- Holds a worm and its stepper motor beside a worm wheel, in a camera head that pans and tilts.
- Datum: the wheel's axis (z) at the middle of its 8 mm face. The worm runs along y at x = 31.
- Mounting face at z = -20, with M4 threads at (43.5, 8) and (43.5, -8), and 3 mm pins at (40, 15) and (43.5, -15).
- Wheel: 51.2 mm across. Below it a flange 46 mm across reaches z = -8, then a hub 32 mm across.
- Worm: two bearings 8 x 16 x 5 mm, outer faces at y = -26 and +26.
- Motor: 35 mm square, at the -y end; spigot 22 x 2 mm, four M3 screws on a 26 mm square. Its spigot holds the near bearing through a 0.5 mm shim.
- The centre distance must adjust by 0.25 mm each way.
- Load: 2.2 Nm at the wheel, 8 Nm at most.
- Sealed, greased housing.
- 200 a year.

The wheel's 8 Nm becomes 8 / 0.024 = 333 N along the worm, so both bearings need firm, aligned seats. I mill a U from 6061-T6 bar, 34 x 57 x 37 mm, and bore both seats in one holding from the motor's end. The far seat stops on a 2.5 mm lip. At the near end the motor's spigot closes the stack.

The U's base is 10 mm thick and its walls 7.5 mm. Two round reliefs, 36 and 54 mm across, clear the hub and the wheel throughout the block's swing.

For the mesh, the block swings on the pin at (43.5, -15), in a 3.02 mm hole. The other pin stands in a 4 mm hole, which frees that end by 0.5 mm each way and the worm's middle by half as much. An M3 screw against that pin sets the position. The M4 screws pass 4.8 mm holes, which allow the swing, and then clamp the block.

The swing sets the size of the wheel's relief. Fully in, it brings the wall at +y 0.74 mm nearer to the wheel. The gap at mid-swing is 1.4 mm, which leaves 0.66 mm. A relief of 52.4 mm would give a gap of only 0.6 mm: block and wheel would touch once the centres had closed by 0.20 mm, short of the 0.25 mm needed. The relief nicks the inner 0.4 mm of the motor's M3 thread at x = 18, z = 13, which the screw, 5 mm deep in the 7.5 mm wall, doesn't reach.

The part in CadQuery (millimetres):

```python
"""Worm block. A U that holds the worm in two 688 bearings and carries its NEMA 14 motor."""

import cadquery as cq

MODULE = 0.8
TEETH = 60
WORM_D = 14
GEAR_RISE = 20
WORM_X = (MODULE * TEETH + WORM_D) / 2
BLOCK_FLOOR = -10
SHIM = 0.5
BLOCK_SCREWS = [(43.5, 8), (43.5, -8)]
BLOCK_DOWELS = [(40, 15), (43.5, -15)]
MESH_HOLE = 4
MESH_SCREW_Z = -15
BLOCK_HOLE = 4.8
WORM_SEAT = 15.99
DOWEL_SLIP = 3.02

WORM_HALF = 26
MOTOR_FACE, STEPPER_PITCH = WORM_HALF + SHIM + 2, 26  # the motor's spigot holds the bearings' outer rings through a shim
HUB_ROOM, WHEEL_ROOM = 36, 54  # diameters that the block keeps clear, with room for its full swing

bottom = cq.Workplane("XY", origin=(0, 0, -GEAR_RISE))
floor = cq.Workplane("XY", origin=(0, 0, BLOCK_FLOOR))
mouth = cq.Workplane("XZ", origin=(WORM_X, -MOTOR_FACE, 0))
side = cq.Workplane("YZ", origin=(WORM_X + 17, 0, 0))

holder = (
    cq.Workplane("XY", origin=(WORM_X, 0, -GEAR_RISE))
    .box(34, 2 * MOTOR_FACE, GEAR_RISE + 17, centered=(True, True, False))
    .cut(floor.box(120, 2 * (WORM_HALF - 5), 30, centered=(True, True, False)))
    .cut(bottom.circle(HUB_ROOM / 2).extrude(10))
    .cut(floor.circle(WHEEL_ROOM / 2).extrude(30))
)

holder = (
    holder.copyWorkplane(mouth)
    .pushPoints([(0, 0)])
    .hole(22.1, MOTOR_FACE - WORM_HALF)
    .pushPoints([(0, 0)])
    .hole(WORM_SEAT, MOTOR_FACE + WORM_HALF)
    .pushPoints([(0, 0)])
    .hole(13.5, 2 * MOTOR_FACE)
    .copyWorkplane(mouth)
    .rarray(STEPPER_PITCH, STEPPER_PITCH, 2, 2)
    .hole(3, 9.5)
)

for diameter, points in ((BLOCK_HOLE, BLOCK_SCREWS), (MESH_HOLE, BLOCK_DOWELS[:1]), (DOWEL_SLIP, BLOCK_DOWELS[1:])):
    holder = holder.copyWorkplane(floor).pushPoints(points).hole(diameter, GEAR_RISE + BLOCK_FLOOR)

mesh_x, mesh_y = BLOCK_DOWELS[0]
holder = holder.copyWorkplane(side).pushPoints([(mesh_y, MESH_SCREW_Z)]).hole(3, WORM_X + 17 - mesh_x)

result = holder
```
